This part links the swivel pin of a furniture castor to its two wheels. 200,000 a year.

Heights from the floor, distances from the pin's axis:
- Pin: 8 mm journal from 54 to 63 mm, 7.2 mm shank below it, 5.8 mm groove from 29.7 to 33.2 mm, 5 mm tip from 27.5 down to 20.5 mm. Its collar starts at 63 mm and must not touch.
- A 5 mm steel ball under the tip, centred at 18 mm, carries the weight.
- Axle: 5 mm, at height 25 mm and 20 mm behind the pin.
- Wheels: 50 mm across, inner faces 8.5 mm either side of the middle.
- 184 N on the pin.
- The pin is pushed in by hand or press, without loose fasteners, and must stay in when the castor is lifted.
- Nothing may reach more than 60 mm from the pin's axis.
- Keep dirt out of the gap between the wheels.

So many functions in one piece call for an injection moulding. PA6 is tough enough for the snap and slides well on greased steel. The mould parts midway between the wheels, and a slide forms the pin's bore.

The ball sits in a cup with about 2.2 mm of plastic round it. Both journals have 0.2 mm of play at their lower ends, and draft opens it a little upward. The boss stops at 62 mm, 1 mm under the collar.

A slit and a window free the trailing side of the sleeve as a tongue about 13 mm long. The lip at its lower end gives way by 0.55 mm as the pin passes, then springs into the groove.

The hub is 16.6 mm wide, which leaves 0.2 mm to each wheel. A 2 mm web and three ribs tie it to cup and hood.

The hood is 2.4 mm thick, covers the gap and clears the treads by 1.1 mm. The body reaches about 50 mm from the pin.

The part in FreeCAD (millimetres):

```python
"""Castor body. Origin on the floor under the stem; the wheels trail toward +x."""

import FreeCAD as App
import Part
from FreeCAD import Vector
from math import radians, tan

WHEEL_D = 50
WHEEL_WIDTH = 13.5
AXLE_D = 5
HUB_D, BORE_PLAY, END_PLAY = 10.5, 0.2, 0.2
CASTOR_WIDTH = 44
WHEEL_Y = CASTOR_WIDTH / 2 - WHEEL_WIDTH
AXLE_Z = WHEEL_D / 2
DRAFT, BORE_DRAFT = 1, 0.5
TRAIL = 20
HOOD_R, HOOD_WALL, HOOD_WIDTH = 28.5, 2.4, 29
HOOD_FRONT, HOOD_TAIL = 185, -35  # degrees round the axle, from the trailing side
BOSS_D, BOSS_TOP = 17, 62
SLEEVE_D, CUP_D, WEB_T, WEB_BOTTOM = 12, 9.5, 2, 8
WEB_RIBS, WEB_RIB_T, WEB_RIB_WIDTH = 3, 1.5, 13
LIP_Z, LIP_H, LIP_BARB, LIP_ARC = 30, 2.5, 0.55, 90
TONGUE_TOP, TONGUE_SLIT, WINDOW_GAP = 43, 1.5, 0.5
CUP_TOP = AXLE_Z + 2
BALL_D, BALL_Z = 5, 18  # the swivel's thrust bearing; it, both journals and the axle are greased
COLLAR_GAP = 1
COLLAR_Z = BOSS_TOP + COLLAR_GAP
SHANK_D = 7.2
PIN_D = 8
JOURNAL_LENGTH = 9
TIP_D = 5


def polygon_face(points):
    """A flat face with straight edges between the points."""
    return Part.Face(Part.makePolygon(points + points[:1]))


def make_stem_bore():
    """The room for stem and ball. The lip stands on the trailing side, which the load leaves free; its top is a lead-in."""
    slope, lip = tan(radians(BORE_DRAFT)), SHANK_D / 2 - LIP_BARB
    # each journal has its running play at its own lower end
    upper = (PIN_D + BORE_PLAY) / 2 - (COLLAR_Z - JOURNAL_LENGTH - LIP_Z) * slope
    lower = (TIP_D + BORE_PLAY) / 2 - BALL_D * slope
    bore_h = BOSS_TOP - LIP_Z
    bore = Part.makeCone(upper, upper + bore_h * slope, bore_h, Vector(0, 0, LIP_Z))
    barb = polygon_face([
        Vector(lip, 0, LIP_Z),
        Vector(lip + 2 * LIP_BARB, 0, LIP_Z),
        Vector(lip + 2 * LIP_BARB, 0, LIP_Z + LIP_H + 1),
        Vector(lip, 0, LIP_Z + 1),
    ])
    barb = barb.revolve(Vector(0, 0, 0), Vector(0, 0, 1), LIP_ARC)
    barb = barb.rotated(Vector(0, 0, 0), Vector(0, 0, 1), -LIP_ARC / 2)
    tip_h = LIP_Z - BALL_Z + BALL_D / 2
    tip = Part.makeCone(
        lower, lower + tip_h * slope, tip_h, Vector(0, 0, BALL_Z - BALL_D / 2)
    )
    bottom_edge = min(tip.Edges, key=lambda e: e.CenterOfMass.z)
    tip = tip.makeFillet(BALL_D / 2, [bottom_edge])
    return bore.cut(barb).fuse(tip)


middle = Vector(TRAIL, 0, AXLE_Z)
across = Vector(0, 1, 0)
round_axle = Vector(0, -1, 0)  # turns from the trailing side upward
hood_r = HOOD_R - HOOD_WALL / 2
left, right = -SHANK_D / 2 - WINDOW_GAP, SLEEVE_D / 2 + TONGUE_SLIT
draft_slope = tan(radians(DRAFT))

# boss, cut back clear of the wheels
body = Part.makeCylinder(BOSS_D / 2, BOSS_TOP - LIP_Z, Vector(0, 0, LIP_Z))
body = body.cut(
    Part.makeCylinder(hood_r, 2 * BOSS_D, middle - across * BOSS_D, across)
)

# hood
hood_in, hood_y = HOOD_R - HOOD_WALL, HOOD_WIDTH / 2
narrowing = hood_y * draft_slope
section = polygon_face([
    middle + Vector(HOOD_R, 0, 0),
    middle + Vector(HOOD_R - narrowing, hood_y, 0),
    middle + Vector(hood_in + narrowing, hood_y, 0),
    middle + Vector(hood_in, 0, 0),
    middle + Vector(hood_in + narrowing, -hood_y, 0),
    middle + Vector(HOOD_R - narrowing, -hood_y, 0),
])
hood = section.rotated(middle, round_axle, HOOD_TAIL).revolve(
    middle, round_axle, HOOD_FRONT - HOOD_TAIL
)
# its rounded ends
half_section = polygon_face([
    middle + Vector(hood_r, -hood_y, 0),
    middle + Vector(HOOD_R - narrowing, -hood_y, 0),
    middle + Vector(HOOD_R, 0, 0),
    middle + Vector(HOOD_R - narrowing, hood_y, 0),
    middle + Vector(hood_r, hood_y, 0),
])
for angle, turn in ((HOOD_FRONT, round_axle), (HOOD_TAIL, across)):
    end = half_section.revolve(middle + Vector(hood_r, 0, 0), turn, 180)
    hood = hood.fuse(end.rotated(middle, round_axle, angle))
body = body.fuse(hood.removeSplitter())

# web, with a window round the tongue
window = Part.makeBox(
    right - left, 2 * WEB_T, TONGUE_TOP - CUP_TOP, Vector(left, -WEB_T, CUP_TOP)
)
window = window.makeFillet(1, [e for e in window.Edges if e.BoundBox.YLength > WEB_T])
web = Part.makeCylinder(hood_r, WEB_T, middle - across * (WEB_T / 2), across)
web = web.cut(
    Part.makeBox(
        4 * HOOD_R, 2 * WEB_T, 2 * WEB_BOTTOM, Vector(-2 * HOOD_R, -WEB_T, -WEB_BOTTOM)
    )
)
web = web.cut(window)
body = body.fuse(web)

# sleeve between the wheels; a slit frees its trailing side as a springy tongue
sleeve = Part.makeCylinder(SLEEVE_D / 2, BOSS_TOP - LIP_Z, Vector(0, 0, LIP_Z))
slit_x = SHANK_D / 2 - LIP_BARB - TONGUE_SLIT
slit_r = TONGUE_SLIT / 2
slit_y = -SLEEVE_D / 2
slit_bottom = CUP_TOP + WINDOW_GAP / 2 + slit_r
slit_top = TONGUE_TOP - WINDOW_GAP / 2 - slit_r
p1 = Vector(slit_x + slit_r, slit_y, slit_bottom)
p2 = Vector(slit_x + slit_r, slit_y, slit_top)
p3 = Vector(slit_x - slit_r, slit_y, slit_top)
p4 = Vector(slit_x - slit_r, slit_y, slit_bottom)
slit_wire = Part.Wire([
    Part.LineSegment(p1, p2).toShape(),
    Part.Arc(p2, Vector(slit_x, slit_y, slit_top + slit_r), p3).toShape(),
    Part.LineSegment(p3, p4).toShape(),
    Part.Arc(p4, Vector(slit_x, slit_y, slit_bottom - slit_r), p1).toShape(),
])
slit = Part.Face(slit_wire).extrude(Vector(0, SLEEVE_D, 0))
body = body.fuse(sleeve).cut(slit)

# cup for the ball and the stem's tip
cup_base = Vector(0, 0, BALL_Z)
cup = Part.makeCylinder(CUP_D / 2, CUP_TOP - BALL_Z, cup_base).fuse(
    Part.makeSphere(CUP_D / 2, cup_base, Vector(0, 0, 1), -90, 0, 360)
)
body = body.fuse(cup)

# hub and its ribs; the front one ties the cup to hub and hood
rib_y, rib_z = WEB_RIB_WIDTH / 2, WEB_RIB_T / 2
rib_end_z = rib_z - rib_y * draft_slope
rib = polygon_face([
    middle + Vector(0, 0, rib_z),
    middle + Vector(0, rib_y, rib_end_z),
    middle + Vector(0, rib_y, -rib_end_z),
    middle + Vector(0, 0, -rib_z),
    middle + Vector(0, -rib_y, -rib_end_z),
    middle + Vector(0, -rib_y, rib_end_z),
]).extrude(Vector(hood_r, 0, 0))
for i in range(WEB_RIBS):
    body = body.fuse(rib.rotated(middle, round_axle, 180 * i / (WEB_RIBS - 1)))
hub_y = WHEEL_Y - END_PLAY
hub_end_r = HUB_D / 2 - hub_y * draft_slope
hub = Part.makeCone(HUB_D / 2, hub_end_r, hub_y, middle, across).fuse(
    Part.makeCone(HUB_D / 2, hub_end_r, hub_y, middle, across * -1)
)
axle_bore = Part.makeCylinder(
    (AXLE_D + BORE_PLAY) / 2, CASTOR_WIDTH, middle - across * (CASTOR_WIDTH / 2), across
)
body = body.fuse(hub).cut(axle_bore).cut(make_stem_bore())

result = body.removeSplitter()
Part.show(result)
```
